Please close the base of our indoor robot behind one wheel, on the negative x side. The origin is on the floor under the wheel axle's middle, y runs rearward and z up.

The side cover ends at y 204 with its flat flank at x −172, and your skin carries on from it. The tail cover's side lies at x −112. Below is the chassis plate, top at z 152.4, with a 4.5 mm hole at (−161, 228). Above is the deck, underside at z 363.2, with a 4.5 mm hole at (−119, 222). Screws come up through the first and down through the second. The deck's top is at z 368, and its edge must be hidden. That edge runs from (−144, 171) to (−117, 263), then straight in to x −108.

Keep within x −180, y 335 and z 380. The corner carries nothing, but door frames will knock it. It comes off for service. 40 a year.

The corner has to turn a flat flank into the narrower tail, hide the deck's edge and offer a thread at top and bottom. I print it in PA12 with a 3 mm wall and paint it white. It starts 0.4 mm behind the side cover.

Plain slanted facets bring the flank in toward the tail. At the top a rim reaches over the deck's slanted edge with a small gap, so the metal doesn't show there. Beside the tail the deck ends at y 263, and a rim that only began at y 265 would leave a slot 2 mm wide and about 3 mm long. So the rear edge of the opening lies at y 261, with its corner at (−117, 261), and the rim laps the deck by 2 mm there, as far in as the corner's inner face at x −113. The last 5 mm of the edge, from there in to x −108, this corner leaves bare. Before it is made, look at what stands on the deck there: if nothing covers them, the rim needs a tongue that reaches in to x −108.

Both fixings are bosses 11 mm high, tied into the outer wall so that a knock goes straight into deck and plate. Each has a hole of 5 mm, 9 mm deep, for a brass M4 insert, because the cover comes off for service. The upper boss hangs below the deck, and the lower one stands on the plate.

An upright rib of 16 × 66 mm stands 4 mm out of the flank, with its outer edges rounded to 2 mm.

CAD program (build123d, mm):

```python
"""Left rear corner."""

import functools
import math
from build123d import *

WALL = 3  # all covers
SEAM = 0.4  # between covers
INSERT_D = 5
INSERT_HOLE = 9
BOSS_D = 11
CHASSIS_T = 6.35
DECK_T = 4.76
CHASSIS_Z = 146
CHASSIS_TOP = CHASSIS_Z + CHASSIS_T
DECK_TOP = 368
DECK_Z = DECK_TOP - DECK_T
BASE_TOP = 376
POD_IN, POD_OUT = 113, 172
POD_OUTLINE = [(-103, CHASSIS_TOP), (-105, 170), (-99, 308), (-86, 349), (-48, BASE_TOP), (272, BASE_TOP), (314, 290), (322, 205), (302, CHASSIS_TOP)]
POD_SHOULDER = [(150, 0, BASE_TOP), (150, 100, BASE_TOP), (POD_OUT, 0, 348)]  # three corners of each facet
POD_HAUNCH = [(POD_OUT, 196, 348), (POD_OUT, 277, 265), (POD_IN, 272, BASE_TOP)]
POD_HEEL = [(POD_OUT, 299, 205), (POD_OUT, 277, 265), (POD_IN, 330, 205)]
POD_FOOT = [(POD_OUT, 299, 205), (POD_OUT, 264, CHASSIS_TOP), (POD_IN, 330, 205)]
POD_STEP, POD_STEP_Z = [(POD_OUT, -20), (161, 190), (161, 300), (190, 300), (190, -20)], 351  # (x, y): a ledge along the shoulder, which runs out toward the front
POD_RIB = (16, 66, 4, (257, 239))  # upright on the rear corner: length, height, how far it stands out, middle
POD_SEAM_Y = 204  # each side is parted to fit the printer
POD_EDGE_R = 3
WELL = [(100, -48), (121, -44), (141, 15), (141, 170), (117, 261), (100, 261)]  # (x, y): the opening round the deck, which ends at y 263 beside the tail, under the rim
GRILLE_X, GRILLE_Z, GRILLE_Y = (118, 166), (172, 309), -76
LAMP_X, LAMP_Z, LAMP_Y = (125, 164), (321, 342), (-87, -75)
Y = Vector(0, 1, 0)
Z = Vector(0, 0, 1)
SIDES = (-1, 1)
CUT, KEEP = Mode.SUBTRACT, Mode.INTERSECT
ON_FLOOR = (Align.CENTER, Align.CENTER, Align.MIN)


def shrunk(points, by):
    """The polygon with each side moved inward."""
    turn = math.copysign(1, sum(a[0] * b[1] - a[1] * b[0] for a, b in zip(points, points[1:] + points[:1])))
    out = []
    for a, b, c in zip(points[-1:] + points[:-1], points, points[1:] + points[:1]):
        m, n = (Vector(p[1] - q[1], q[0] - p[0]).normalized() * turn for p, q in ((a, b), (b, c)))
        out.append(tuple(Vector(b) + (m + n) * (by / (1 + m.dot(n))))[:2])
    return out


def grid(dx, dy, x=0, y=0):
    return [(x + i * dx / 2, y + j * dy / 2) for j in SIDES for i in SIDES]


def at_z(points, z):
    return [(x, y, z) for x, y in points]


def facing(point, way):
    """A place whose z axis points the given way."""
    return Location(Plane(point, z_dir=way))


def outline(plane, points, radius=0):
    """A polygon as a sketch, with rounded corners if a radius is given."""
    with BuildSketch(plane) as sketch:
        with BuildLine():
            Polyline(*points, close=True)
        make_face()
        if radius:
            fillet(sketch.vertices(), radius)
    return sketch.sketch


def prism(plane, points, start, end, mode=Mode.ADD, radius=0):
    extrude(outline(plane.offset(start), points, radius), amount=end - start, dir=plane.z_dir, mode=mode)


def pad(w, l, start, end, radius=0, at=(0, 0), plane=Plane.XY, mode=Mode.ADD):
    a, b, c, d = grid(w, l, *at)
    prism(plane, [a, b, d, c], start, end, mode, radius)


def block(x, y, z, mode=Mode.ADD):
    with Locations((min(x), min(y), min(z))):
        Box(abs(x[1] - x[0]), abs(y[1] - y[0]), abs(z[1] - z[0]), align=Align.MIN, mode=mode)


def bosses(points, way, diameter, length, mode=Mode.ADD):
    with Locations(*[facing(p, way) for p in points]):
        Cylinder(diameter / 2, length, align=ON_FLOOR, mode=mode)


def holes(points, way, diameter, depth):
    bosses(points, way, diameter, depth, CUT)


def facet(corners, inside, by=0):
    """Slices the part by the plane through three corners, moved inward; the side of the point inside stays."""
    a, b, c = map(Vector, corners)
    normal = (b - a).cross(c - a).normalized()
    normal *= math.copysign(1, normal.dot(Vector(inside) - a))
    split(bisect_by=Plane(a + normal * by, z_dir=normal), keep=Keep.TOP)


BRACKET_X = 150
POD_FEET, CORNER_FEET = [(161, -55), (161, 180)], [(161, 228)]
POD_LUGS, CORNER_LUGS, LUG_H = [(131, 40), (131, 150)], [(119, 222)], 11


@functools.cache
def pod_body(wall=0):
    with BuildPart() as pod:
        prism(Plane.YZ, shrunk(POD_OUTLINE, wall), POD_IN - 10, POD_OUT - wall)
        for corners in (POD_SHOULDER, POD_HAUNCH, POD_HEEL, POD_FOOT):
            facet(corners, (POD_IN, 100, 250), wall)
        if not wall:
            fillet([e for e in pod.edges() if e.center().X > POD_IN and e.center().Z > CHASSIS_TOP + 1 and e.center().Y < 150], POD_EDGE_R)
            block((0, POD_IN), (-200, 400), (0, 400), CUT)
        prism(Plane.XY, shrunk(POD_STEP, -wall), POD_STEP_Z - wall, BASE_TOP, CUT)
    return pod.part


@functools.cache
def pod_shell():
    """The right side of the base, before it is parted into side cover and rear corner."""
    with BuildPart() as inner:  # what stands inside the wall
        block((POD_IN, POD_OUT), (-120, GRILLE_Y + WALL), (CHASSIS_TOP, LAMP_Z[1] + WALL))  # behind inset and lamp
        block((POD_IN + WALL, POD_OUT), (-120, GRILLE_Y + WALL + 1), (CHASSIS_TOP, GRILLE_Z[0] - WALL), CUT)
        prism(Plane.XY, shrunk(WELL, -WALL), DECK_TOP + 0.3, BASE_TOP)  # rim of the well
        for x, y in POD_LUGS + CORNER_LUGS:
            pad(POD_OUT - x + BOSS_D, BOSS_D, DECK_Z - LUG_H, DECK_Z, 4, ((x + POD_OUT) / 2, y))
        for x, y in POD_FEET + CORNER_FEET:
            pad(POD_OUT - x + BOSS_D, BOSS_D, CHASSIS_TOP, CHASSIS_TOP + LUG_H, 4, ((x + POD_OUT) / 2, y))
        add(pod_body(WALL / 2), mode=KEEP)
    with BuildPart() as pod:
        add(pod_body())
        add(pod_body(WALL), mode=CUT)
        add(inner.part)
        block((0, POD_IN), (-200, 400), (0, 400), CUT)
        block((0, BRACKET_X + 3), (GRILLE_Y + WALL + 2, 250), (0, CHASSIS_TOP + WALL + 1), CUT)  # open over the chassis plate
        prism(Plane.XY, WELL, DECK_TOP + 0.1, BASE_TOP + 1, CUT)
        block(GRILLE_X, (-120, GRILLE_Y), GRILLE_Z, CUT)
        block(LAMP_X, (-120, LAMP_Y[1] - 1), LAMP_Z, CUT)
        holes([(sum(LAMP_X) / 2, LAMP_Y[0], sum(LAMP_Z) / 2)], Y, 12, 20)  # for the lamp's plug
        holes(at_z(POD_LUGS + CORNER_LUGS, DECK_Z), -Z, INSERT_D, INSERT_HOLE)
        holes(at_z(POD_FEET + CORNER_FEET, CHASSIS_TOP), Z, INSERT_D, INSERT_HOLE)
    return pod.part


def make_right_rear_corner():
    with BuildPart() as corner:
        add(pod_shell())
        split(bisect_by=Plane.ZX.offset(POD_SEAM_Y + SEAM), keep=Keep.TOP)
        pad(*POD_RIB[:2], POD_OUT - 1, POD_OUT + POD_RIB[2], POD_EDGE_R, POD_RIB[3], Plane.YZ)
        fillet(corner.edges().group_by(Axis.X)[-1], 2)
    return corner.part


piece = make_right_rear_corner()

with BuildPart() as other:
    add(mirror(piece, Plane.YZ, mode=Mode.PRIVATE))

result = other.part
```
